Children see this shell: the outside of a toy puppy's right front leg. It closes the leg after the paw has been hung in it, and no fastener or hole may show. It will never be opened again.

Positions are x outward from the body's middle, y back and z up from the shoulder axis. The inner shell meets it on a plane through x = 42.5 at z = -25, leaning 12 degrees toward the body as it rises. Two dowels, 2.4 mm across and 3 mm long, stand on that shell at (y 0, z 13) and (10, -17).

The paw's fin is centred on x = 42.5. It is 2.8 mm thick at the front and 5.2 mm further back, and swings 12 degrees. Two steel pins of 2 mm carry it: one at (-13.5, -24), reaching to x = 47.5, and one at (0, -32), reaching to 50.5.

The paw may be pulled with 70 N or pushed sideways with 50 N at its sole, 72 mm below the axis. Bath water gets in. We make 100,000 toys a year.

Since nothing may show and nothing needs opening, I cement this shell to the inner one. That decides the material: ABS, which cements well and moulds with a good skin. The wall is 1.5 mm.

The seam locates itself. Two sockets of 4.4 mm outside diameter take the dowels with 0.05 mm for cement, and end blind behind the skin.

The pins are trapped when the leg closes. Each enters a bore in a 5.2 mm post. For the upper pin, 0.2 mm beyond its nominal end is enough, but the lower one is a standard 16 mm dowel and may measure 16.5. With 0.2 mm here too, this bore and its twin in the inner shell would give it 16.4, and a long pin would hold the seam 0.1 mm open. So the lower bore ends at x = 51, 0.5 mm beyond the nominal end, and the two give 16.7. The posts stop 0.35 mm short of the fin, at x = 44.25 and 45.45, so it swings freely but cannot wander.

If the lower post were solid beyond its pin, it would be 5.5 mm across for the last 4.7 mm before a 1.5 mm wall, and would leave a sink mark on the side that children see. So the bore runs on from x = 51, at 1.6 mm across, to the inside of the wall at x = 55.7; the step still stops the pin. The ring that is left is 1.9 mm thick, more than the wall, so the first mouldings must be looked at for a faint mark.

A sideways push on the paw would load the lower post alone. A rib through that post, from z = -23 to -40, 1.15 mm thick at the wall and 0.87 mm at the fin, gives the thick part of the fin a longer face to lean on. At the front the seam has a notch for the thin part, and the lower edge is a smooth curve over the paw.

CAD program (build123d, mm):

```python
"""Right front leg outer. It is drawn at +x and mirrored at the end, so outward is -x in the result."""

import math
from functools import cache
from build123d import *

DRAFT = math.tan(math.radians(0.8))
BORE_DRAFT = math.tan(math.radians(0.6))
SKIN_DRAFT = math.tan(math.radians(1.5))  # of the sculpted shells, at their seams
GLUE_GAP = 0.05
TRACK = 42.5  # middle to paw
LEG_RAKE = {"front": 1, "rear": 6}  # at mid stroke
LARGE_CLEAR_D = 3.2
STOP_PEG = (0, -17.5)
STOP_PEG_D = 7
STOP_PEG_BORE = 3.8
STOP_PEG_X = (26, 37)
LEG_WALL, LEG_SPLAY, LEG_FLAT = 1.5, 12, 29.8
LEG_SEAM_Z = {"front": -25, "rear": -33}  # where the seam crosses the middle of the paw
LEG_LOBES = {  # thigh, shin, cuff
    "front": ((0, 1, 0, 12.5, 20.5, 22, 2.3, 2.3, 0, 2.5), (0, 0.5, -17, 12.5, 17.5, 24, 2.3, 2.2, 0, 2.5), (0, -4, -41, 15, 17, 18, 2, 2.1, 0, 2.5)),
    "rear": ((0, -1.5, -1, 20.5, 22.5, 22, 2.4, 2.4, 0, 2.5), (0, -5, -16, 16, 21.5, 22, 2.6, 2.4, 0, 2.5), (0, -5, -40, 16, 17.5, 14, 2.1, 2.1, 0, 2.5)),
}
LEG_INNER_DEPTHS = (9, 12, 13)
LEG_PEGS, DOWEL_D, DOWEL_L, POST_D = ((0, 13), (10, -17)), 2.4, 3, 3.8
LEG_VENT, LEG_VENT_D = (-6.5, 14.8), 4  # of the front legs: caught air would capsize the puppy
HAUNCH_VENT_Y, HAUNCH_VENT_W = (-9, -2), 1.4  # the slot in the seam of each rear leg
ANKLE_LINE = {"front": ((-24, -26), (-6, -39.5), (18, -45)), "rear": ((-28, -34), (-8, -41), (18, -43.5))}
ANKLE_PIN = {"front": (-13.5, -24), "rear": (-18.5, -33)}
ANKLE_PIN_D = 2
ANKLE_PIN_L = 10
ANKLE_POST_D = 5.2
FIN_T, FIN_PLAY = 2.8, 0.35
WEB_T = 5.2
CHEEK_T = 1.4
CHEEK_Z = (-40, -23)
NOTCH_TOP = {"front": -19, "rear": -31}
STOP_PIN, STOP_PIN_L = (0, -32), 16  # in the slot of the web
STOP_SPARE = 0.5  # of the outer bore, past the stop pin's nominal end: the pin may measure 16.5
STOP_CORE_D, STOP_CORE_X = 1.6, 55.7  # the bore runs on to the inside of the front leg's wall, against a sink mark
HUB_D = 10
HUB_FLATS = 7.4
HUB_END_X = 35


def polar(radius, angle):
    return radius * math.cos(math.radians(angle)), radius * math.sin(math.radians(angle))


@cache
def clay(lobes, half=False):
    """Blends lobes into one form, as a level that is positive inside. A half form has draft, and runs on past its seam."""
    sized = [(*lobe[:8], *polar(1, lobe[8]), min(lobe[4:6]), lobe[9]) for lobe in lobes]

    def level(x, y, z):
        total = 1e-200
        for out, cy, cz, a, b, c, plan, side, cos, sin, least, blend in sized:
            lean = 1 + SKIN_DRAFT * x / least * half
            u = max((x if half else abs(x)) - out, 0) / a
            v = abs(((y - cy) * cos + (z - cz) * sin) * lean) / b
            w = abs(((z - cz) * cos - (y - cy) * sin) * lean) / c
            total += math.exp((1 - ((u ** plan + v ** plan) ** (side / plan) + w ** side) ** (1 / side)) * least / blend)
        return math.log(total)

    return level


def touch(level, start, way, inset=0):
    """Where a line from inside a form leaves it, taken inset under the skin; and the skin's normal there."""
    (px, py, pz), (wx, wy, wz) = start, (w / math.hypot(*way) for w in way)
    at = lambda r: (px + r * wx, py + r * wy, pz + r * wz)
    near, far = 0, 128
    for _ in range(8):
        mid = (near + far) / 2
        near, far = (mid, far) if level(*at(mid)) > 0 else (near, mid)
    a, b = level(*at(near)), level(*at(far))
    x, y, z = at(near + (far - near) * a / (a - b))
    here = level(x, y, z)
    normal = Vector(here - level(x + 1e-3, y, z), here - level(x, y + 1e-3, z), here - level(x, y, z + 1e-3)).normalized()
    return Vector(x, y, z) - normal * inset, normal


def prism(corners, way):
    return Solid.extrude(Face(Wire.make_polygon(corners)), way)


def block(x, y, z):
    """A box between two values on each axis."""
    return Solid.make_box(*(abs(b - a) for a, b in (x, y, z)), Plane((min(x), min(y), min(z))))


def rod(at, d, root, tip, draft=DRAFT):
    """A round post or hole along x through at (y, z): d across at its tip, and wider toward its root."""
    plane = Plane((root, *at), (0, 0.6, 0.8), (tip - root, 0, 0))
    return Solid.make_cone(d / 2 + draft * abs(tip - root), d / 2, abs(tip - root), plane) if draft else Solid.make_cylinder(d / 2, abs(tip - root), plane)


def rib(y, z, root, tip):
    """A rib along x, between two values of y and z at its root, and thinner toward its tip."""
    ring = lambda x, less: Wire.make_polygon([(x, min(y) + less, min(z) + less), (x, max(y) - less, min(z) + less), (x, max(y) - less, max(z) - less), (x, min(y) + less, max(z) - less)])
    return Solid.make_loft([ring(root, 0), ring(tip, DRAFT * abs(tip - root))], ruled=True)


def seam_side(side=1, seam=0, splay=0):
    """All that lies on one side of a seam at x = seam, which leans in by splay as it rises."""
    lean = 200 * math.tan(math.radians(splay))
    return prism([(seam + lean, -200, -200), (seam - lean, -200, 200), (side * 200, -200, 200), (side * 200, -200, -200)], (0, 400, 0))


@cache
def dome(lobes, heart, inset=0, side=1, seam=0, splay=0, steps=40):
    """One half of a sculpted form, from its seam outward, inset under the skin."""
    level, start = clay(lobes, True), (0, *heart)
    deep, long, high = ((touch(level, start, way)[0] - Vector(start)).length for way in ((1, 0, 0), (0, -1, 0), (0, 0, 1)))
    marks = [2.3 * (k / steps - 0.5) for k in range(steps + 1)]
    net = [[touch(level, start, (deep * (1 - a * a - b * b), 2 * a * long, 2 * b * high), inset)[0] for b in marks] for a in marks]
    lean = math.tan(math.radians(splay))
    skin = Face.make_surface_from_array_of_points([[(seam + side * p.X - lean * p.Z, p.Y, p.Z) for p in row] for row in net], tol=0.03, min_deg=3, max_deg=3)
    return min(seam_side(side, seam, splay).split(skin, keep=Keep.ALL), key=lambda solid: solid.volume)


def dowel_post(at, root, seam):
    """A post up to the seam, and the dowel on it that enters the other half."""
    on = math.copysign(1, seam - root)
    return rod(at, POST_D, root, seam), rod(at, DOWEL_D - 2 * BORE_DRAFT * DOWEL_L, seam - on, seam + on * DOWEL_L, BORE_DRAFT)


def dowel_socket(at, root, seam):
    on, depth = math.copysign(1, seam - root), abs(seam - root) + 1
    return rod(at, DOWEL_D + 2, root, seam).cut(rod(at, DOWEL_D + GLUE_GAP - 2 * BORE_DRAFT * depth, seam + on, seam - on * depth, BORE_DRAFT))


def leg_seam(end, z=0):
    return TRACK + (LEG_SEAM_Z[end] - z) * math.tan(math.radians(LEG_SPLAY))


def leg_pins(end):
    """Place and length of the ankle pin and of the stop pin."""
    return (ANKLE_PIN[end], ANKLE_PIN_L), (STOP_PIN, STOP_PIN_L)


def under_ankle(end, drop=0, draft=0):
    """All that lies under the ankle's curve."""
    a, b, c = (Vector(-10, y, z - drop + 10 * draft) for y, z in ANKLE_LINE[end])
    curve = Edge.make_three_point_arc(a, b, c)
    corners = [c, c + curve.tangent_at(1) * 40, Vector(-10, 60, -130), Vector(-10, -90, -130), Vector(-10, -90, a.Z), a]
    return Solid.extrude(Face(Wire([curve, *(Edge.make_line(p, q) for p, q in zip(corners, corners[1:]))])), (90, 0, -90 * draft))


@cache
def leg_form(end, side, inset=0):
    """The outer (side 1) or inner (side -1) half of a leg, running on under the ankle. The inner one lies flat on the torso."""
    lobes = LEG_LOBES[end] if side > 0 else tuple((*lobe[:3], depth, *lobe[4:]) for lobe, depth in zip(LEG_LOBES[end], LEG_INNER_DEPTHS))
    form = dome(lobes, (-2, -18), inset, side, leg_seam(end), LEG_SPLAY)
    return form if side > 0 else form.cut(block((0, LEG_FLAT + inset), (-40, 40), (-70, 40)))


def hub_key(end):
    """The socket for the lever's flats."""
    half = HUB_FLATS / 2 - 0.03 + DRAFT * (HUB_END_X - LEG_FLAT + 2)
    flats = rib((-9, 9), (-half, half), LEG_FLAT - 2, HUB_END_X)
    return rod((0, 0), HUB_D - 0.02, LEG_FLAT - 1, HUB_END_X).intersect(flats).solids()[0].rotate(Axis.X, -LEG_RAKE[end])


def notch(end):
    return block((TRACK - FIN_T / 2 - FIN_PLAY, TRACK + FIN_T / 2 + FIN_PLAY), (-40, -12), (-60, NOTCH_TOP[end]))


def haunch_vent():
    top = touch(clay(LEG_LOBES["rear"], True), (0, sum(HAUNCH_VENT_Y) / 2, 0), (0, 0, 1))[0].Z
    seam = leg_seam("rear", top)
    return rib(HAUNCH_VENT_Y, (top - 5, top + 3), seam - 2, seam + HAUNCH_VENT_W)


@cache
def leg_half(end, side):
    root, z = TRACK + side * 22, STOP_PEG[1]
    fin, web = (TRACK + side * (thick / 2 + FIN_PLAY) for thick in (FIN_T, WEB_T))
    posts = [rod(ANKLE_PIN[end], ANKLE_POST_D, root, fin), rod(STOP_PIN, ANKLE_POST_D, root, web),
             rib((STOP_PIN[0] - CHEEK_T / 2, STOP_PIN[0] + CHEEK_T / 2), CHEEK_Z, root, web)]
    if side > 0:
        posts += [dowel_socket(at, root, leg_seam(end, at[1])) for at in LEG_PEGS]
        dowels = []
    else:
        pairs = [dowel_post(at, root, leg_seam(end, at[1])) for at in LEG_PEGS]
        posts += [post for post, _ in pairs] + [rod((0, 0), HUB_D + 3.6, root, HUB_END_X + LEG_WALL)]
        posts += [rod(STOP_PEG, STOP_PEG_D, root, STOP_PEG_X[1]), rib((-30, 30), (z - CHEEK_T / 2, z + CHEEK_T / 2), root, STOP_PEG_X[1] - 0.5)]
        dowels = [dowel for _, dowel in pairs]
    with BuildPart() as half:
        add(leg_form(end, side))
        add(leg_form(end, side, LEG_WALL), mode=Mode.SUBTRACT)
        add([under_ankle(end), notch(end)], mode=Mode.SUBTRACT)
        for post in posts:
            add(max(post.cut(beyond_wall(end, side)).solids(), key=lambda solid: -side * solid.center().X))
        if dowels:
            add([*dowels, rod(STOP_PEG, STOP_PEG_D - 0.1, LEG_FLAT + LEG_WALL / 2, STOP_PEG_X[0])])
            chamfer(half.faces().sort_by(Axis.X)[0].edges(), 0.5)
            add([hub_key(end), rod((0, 0), LARGE_CLEAR_D, HUB_END_X - 1, HUB_END_X + 3, 0), rod(STOP_PEG, STOP_PEG_BORE, STOP_PEG_X[1] + 1, STOP_PEG_X[0] + LEG_WALL, BORE_DRAFT)], mode=Mode.SUBTRACT)
        if (end, side) == ("front", -1):
            add(rod(LEG_VENT, LEG_VENT_D, LEG_FLAT - 1, LEG_FLAT + 2, 0), mode=Mode.SUBTRACT)
        if (end, side) == ("rear", 1):
            add(haunch_vent(), mode=Mode.SUBTRACT)
        if (end, side) == ("front", 1):  # narrower than the pin, which stops on the step
            add(rod(STOP_PIN, STOP_CORE_D, TRACK, STOP_CORE_X, BORE_DRAFT), mode=Mode.SUBTRACT)
        add([rod(at, ANKLE_PIN_D + 0.02, TRACK, TRACK + side * (length / 2 + (STOP_SPARE if side > 0 and at == STOP_PIN else 0.2)), BORE_DRAFT) for at, length in leg_pins(end)], mode=Mode.SUBTRACT)
    return half.part


@cache
def beyond_wall(end, side):
    """All on one side of the leg's seam that lies outside the middle of its wall."""
    return seam_side(side, leg_seam(end), LEG_SPLAY).cut(leg_form(end, side, LEG_WALL / 2))


part = leg_half("front", 1)

with BuildPart() as other:
    add(part.mirror(Plane.YZ))

result = other.part
```
